The negative electrode of a blotting cell hangs under a plastic tray and touches the top of a wet stack. Datum: centre of the face toward the stack, z away from the stack, in mm.

- Stack: 240 × 160, 2 A, salt buffer with methanol.
- Tray: flat, with edges at y ±90.5 and M3 clearance holes at (±114.5, ±81). Ears stick out of its long sides within x ±58.
- Current leaves through a sprung strip, 8 wide, in the fixed base. Its crown is at (−86.7, 100.5), free at z 14.8, and must end up pressed down by at least 3.
- The user may put the tray on either way round.
- Base rim at y ±112.
- The opposite electrode comes within 0.8, with screw heads 0.25 proud facing these.
- Rinsed and wiped after each run. Cost matters: 2,000 a year.

A negative plate isn't eaten by the current, so it needs no platinum. Stainless 316, 1 mm thick, stands the salt buffer between runs. It is laser cut, bent, countersunk, polished and passivated.

The main face is 241 × 181 mm. To reach the strip, a tab goes out past the tray's edge, up, and out again in a Z. Its contact face lies at z 11, so the strip is pressed down 3.8 mm. The tab is 42 mm wide and ends at y 106, clear of the rim. A second one at the opposite corner makes both ways round work.

The screws sit in 5.8 mm countersinks over 4.4 mm holes, which leaves a 0.3 mm land. Their heads stand 0.25 mm proud, so facing heads still clear each other by 0.3 mm. Near the corners these 5.5 mm heads reach 1.75 mm into the stack's long edges, which I accept.

The model, in build123d:

```python
"""Cathode plate. A raised contact tab at two opposite corners lets the cathode go on either way round."""

from build123d import *

DRAFT = 1
PLATE_X, PLATE_Y, PLATE_T, PLATE_R = 120.5, 90.5, 1, 2
PLATE_SCREWS = [(x, y) for x in (-114.5, 114.5) for y in (-81, 81)]
SINK_D, PLATE_HOLE_D = 5.8, 4.4  # a shallow countersink leaves the thin plates a land, and the heads a wide seat
CONTACT_X, CONTACT_W, CONTACT_Y, CONTACT_RISE, UPRIGHT_Y, BEND_R = -88, 42, 106, 11, 92, 1
ENDS = [Rot(0, 0, 180), Rot(0, 0, 0)]  # the tab is drawn on the left: the half turn gives the right one


def oblong(x0, x1, y0, y1):
    return [(x0, y0), (x1, y0), (x1, y1), (x0, y1)]


def prism(outline, z0, z1, draft=DRAFT, corner=0, end=0):
    """An outline at z0, extruded up or down to z1 and narrowing on its way; its corners and far edges may be rounded."""
    with BuildPart() as p:
        with BuildSketch() as s:
            Polygon(*outline, align=None)
            if corner:
                fillet(s.vertices(), corner)
        extrude(amount=abs(z1 - z0), taper=draft)
        if end:
            fillet(p.edges().group_by(Axis.Z)[-1], end)
    return Pos(0, 0, z0) * (p.part if z1 > z0 else p.part.mirror(Plane.XY))


t, y, z = PLATE_T, UPRIGHT_Y, CONTACT_RISE
with BuildPart() as tab:
    with BuildSketch(Plane.YZ.offset(CONTACT_X)) as s:
        Polygon((PLATE_Y, 0), (y + t, 0), (y + t, z), (CONTACT_Y, z), (CONTACT_Y, z + t), (y, z + t), (y, t), (PLATE_Y, t), align=None)
        for corner, radius in (((y + t, 0), BEND_R + t), ((y, z + t), BEND_R + t), ((y, t), BEND_R), ((y + t, z), BEND_R)):
            fillet(s.vertices().sort_by_distance(corner)[0], radius)
    extrude(amount=CONTACT_W / 2, both=True)
    fillet(tab.edges().filter_by(Axis.Z).group_by(Axis.Y)[-1], PLATE_R)
with BuildPart() as p:
    add(prism(oblong(-PLATE_X, PLATE_X, -PLATE_Y, PLATE_Y), 0, t, 0, corner=PLATE_R))
    with Locations(*ENDS):
        add(tab.part)
    with Locations(*[Location(at, (180, 0, 0)) for at in PLATE_SCREWS]):
        CounterSinkHole(PLATE_HOLE_D / 2, SINK_D / 2, counter_sink_angle=90)

result = p.part
```
